A toy car driven by sunlight has very little force to spare, and this tyre puts it on the table.

- It fits a plastic rim with a seat of 7.8 mm diameter, 2.3 mm wide. A ridge runs round the middle of the seat, 0.2 mm high, 0.9 mm wide at its foot and 0.5 mm at its top.
- The axle runs 5.2 mm above the table.
- Each tyre carries about 0.0165 N and pulls with up to 4.2 mN without slipping on a smooth table.
- A finger on the car can press it down with 5.3 N.
- It goes on by hand, without glue, and must neither creep round nor come off.
- Sunlit window sill, up to 60 °C.
- 600,000 a year, for two on each car.

The pull of 4.2 mN on 0.0165 N of weight takes a friction of about 0.25, which hard plastic may not give on a smooth table. A soft TPE does, and it can be injection moulded with no curing step.

The outside is 10.4 mm across as moulded, for the axle height of 5.2 mm. Stretched onto the rim it grows to about 10.55 mm, which lifts the axle by less than 0.1 mm. The front tyres grow almost as much, so the car stays level and this does no harm. The tread is smooth, since on a smooth table a pattern would only take away contact. Its shoulders are rounded to 0.3 mm.

Inside, the bore is 7.6 mm, so the tyre is stretched by 0.2 mm, or 2.6%, and grips the seat all round. A groove matches the rim's ridge and keeps the tyre from walking off sideways. Groove and ridge have sloping sides, so the tyre slides over by hand and strips off its core in the mould. The lips of the bore are rounded to 0.15 mm, to start it on the rim. As the groove is in the middle, the tyre fits either way round.

The model, in build123d:

```python
"""Rear tyre."""

import math
from build123d import *

WHEEL_W = 2.3
REAR_TYRE_D = 10.4
REAR_RIM_D = 7.8
BEAD_W, BEAD_H = 0.9, 0.2  # keeps the tyre on its rim
TYRE_STRETCH = 0.2  # on the diameter
TYRE_SHOULDER_R, TYRE_LIP_R = 0.3, 0.15


def corners(sketch, diameter):
    """The corners of a half section that lie on a diameter, from the bottom up."""
    return sketch.vertices().filter_by(lambda corner: math.isclose(2 * corner.X, diameter, abs_tol=1e-4)).sort_by(Axis.Y)


def bead_section(seat_d):
    """The ridge round the middle of a rim's seat, as points of a half section, from the outer face inward."""
    r, z = seat_d / 2, -WHEEL_W / 2
    return [(r, z + BEAD_W / 2), (r + BEAD_H, z + BEAD_W / 2 - BEAD_H), (r + BEAD_H, z - BEAD_W / 2 + BEAD_H), (r, z - BEAD_W / 2)]


tyre_d = REAR_TYRE_D
rim_d = REAR_RIM_D

seat_d = rim_d - TYRE_STRETCH
with BuildPart() as ring:
    with BuildSketch(Plane.XZ) as section:
        Polygon((seat_d / 2, 0), *bead_section(seat_d), (seat_d / 2, -WHEEL_W), (tyre_d / 2, -WHEEL_W), (tyre_d / 2, 0), align=None)
        fillet(corners(section, tyre_d), TYRE_SHOULDER_R)
        seat = corners(section, seat_d)
        fillet([seat[0], seat[-1]], TYRE_LIP_R)
    revolve(axis=Axis.Z)

result = ring.part
```
